- Makes 30 mm holes in steel plate up to 20 mm thick and 450 N/mm² strong.
- Datum: the flat face of the ram's adaptor that the punch bears on, measured downward.
- Holder sleeve: recess 44.5 mm across and 9.5 deep, its floor 10 mm from the datum, then a 34 mm bore down to 59 mm, with a 1 mm bevel at its mouth.
- Die: 32 mm hole. Its face is 165 mm from the datum with the ram up and 85 mm with the ram down.
- Stripper: underside 25 mm above the die, with a window 50 mm wide.
- Load: 679 kN for the hole, 912 kN if the ram stalls, and about 70 kN of pull on the way out.
- The operator sets the plate by a centre-punch mark.
- 300 a year with new machines.

Compression governs. Behind the edge the punch is 29.8 mm thick, 697 mm² in section: 973 N/mm² for the rated hole and 1,308 if the ram stalls. Hardened D2 carries that and holds an edge against abrasive scale.

The 44 mm head, 10 mm thick, spreads the stall load to 600 N/mm² on the adaptor. It also takes the pull on the way out. A 0.8 mm radius under it avoids a sharp corner in hardened steel.

The body fits the 34 mm bore with 0.03 mm of play. Overall length to the edge is 100 mm, so the edge enters the die by 15 mm at the bottom and lifts 65 mm clear at the top. At the bottom the top of a 20 mm plate is 65 mm from the datum, so the cone below the body runs from 56 to 62 mm, which leaves 3 mm clear above the plate. A cone that ended at 68 mm would be driven 2.7 mm into the hole, flare its mouth and could jam. The shank is 0.2 mm thinner behind the edge, which eases withdrawal. A 2 mm point finds the centre mark.

All surfaces are round, so it is turned, hardened and ground.

The part in CadQuery (millimetres):

```python
"""Punch. Its point finds the centre mark; it tapers back behind the edge."""

import cadquery as cq

QUENCH_R = 0.8
EDGE_RELIEF = 0.4
PUNCH_L = 100
PUNCH_D = 30
PUNCH_BODY = 34
PUNCH_HEAD = 44
PUNCH_HEAD_H = 10


def turned(profile):
    """Revolves a profile of (diameter, z) about z."""
    return (
        cq.Workplane("XZ")
        .polyline([(d / 2, z) for d, z in profile])
        .close()
        .revolve(360, (0, 0, 0), (0, 1, 0))
    )


PUNCH_SHANK = [
    (PUNCH_BODY - 0.03, -PUNCH_HEAD_H),
    (PUNCH_BODY - 0.03, -56),
    (PUNCH_D - EDGE_RELIEF / 2, -62),  # the cone stays 3 above a 20 mm plate when the ram is down
    (PUNCH_D, -PUNCH_L),
]

punch = turned([
    (0, 0),
    (PUNCH_HEAD, 0),
    (PUNCH_HEAD, -PUNCH_HEAD_H),
    *PUNCH_SHANK,
    (4, -PUNCH_L),
    (0, -PUNCH_L - 2),
])

# the corner where the shank meets the head
reach = PUNCH_HEAD / 2 - 1
punch = punch.edges(
    cq.selectors.BoxSelector(
        (-reach, -reach, -PUNCH_HEAD_H - 1),
        (reach, reach, -PUNCH_HEAD_H + 1),
        boundingbox=True,
    )
).fillet(QUENCH_R)

result = punch
```
